To unlock a delivery robot's lid, a small servo has to push a sprung latch claw aside; this part is the finger between them. The claw is a 3 mm plate with a straight tail, 9 mm wide, hanging 50 mm below its pin. It releases at 10.5° of turn and meets a stop at 16°. Its spring resists with less than 4 N where the finger pushes the tail.

The servo's axis is 17 mm behind the claw's pin and 52 mm below it. Its 20 mm disc has two M3 threads on a 14 mm circle, and its face is level with the near side of the claw. The servo swings 60°, stalls at 1 N m, and at rest must leave the claw free to snap shut. One per robot makes five a year.

The finger must turn the claw past 10.5° but not drive it into the stop at 16°, so its length is the real choice. With 21.5 mm from the servo's axis to a tip of 4 mm radius, the end of the swing holds the claw at about 15°. There the tip's push points straight through the servo's axis, so the spring puts no torque on the servo while the lid is open.

At rest the tip stands about 3 mm clear of the tail, and the 11.5 mm radius round the disc clears it by 1 mm.

I cut it by laser from 3 mm stainless 304, as thick as the claw, so that the edges meet squarely. It won't rust where the edges rub. Two 3.4 mm holes take the M3 screws into the disc.

The model, in OpenSCAD:

```openscad
// Servo finger.

$fn = 96;

clear_3 = 3.4;  // ISO 273 medium
claw_t = 3;
horn_pcd = 14;
finger_l = 21.5;
finger_hub_r = 11.5;
finger_tip_r = 4;

eps = 0.01;

// The outline round two circles: one of radius near at the origin, one of radius far along x.
module belted(near, far, centres) {
    hull() {
        circle(near);
        translate([centres, 0]) circle(far);
    }
}

difference() {
    linear_extrude(claw_t) belted(finger_hub_r, finger_tip_r, finger_l);
    for (a = [0, 180])
        rotate([0, 0, a])
            translate([horn_pcd / 2, 0, -eps])
                cylinder(d = clear_3, h = claw_t + 2 * eps);
}
```
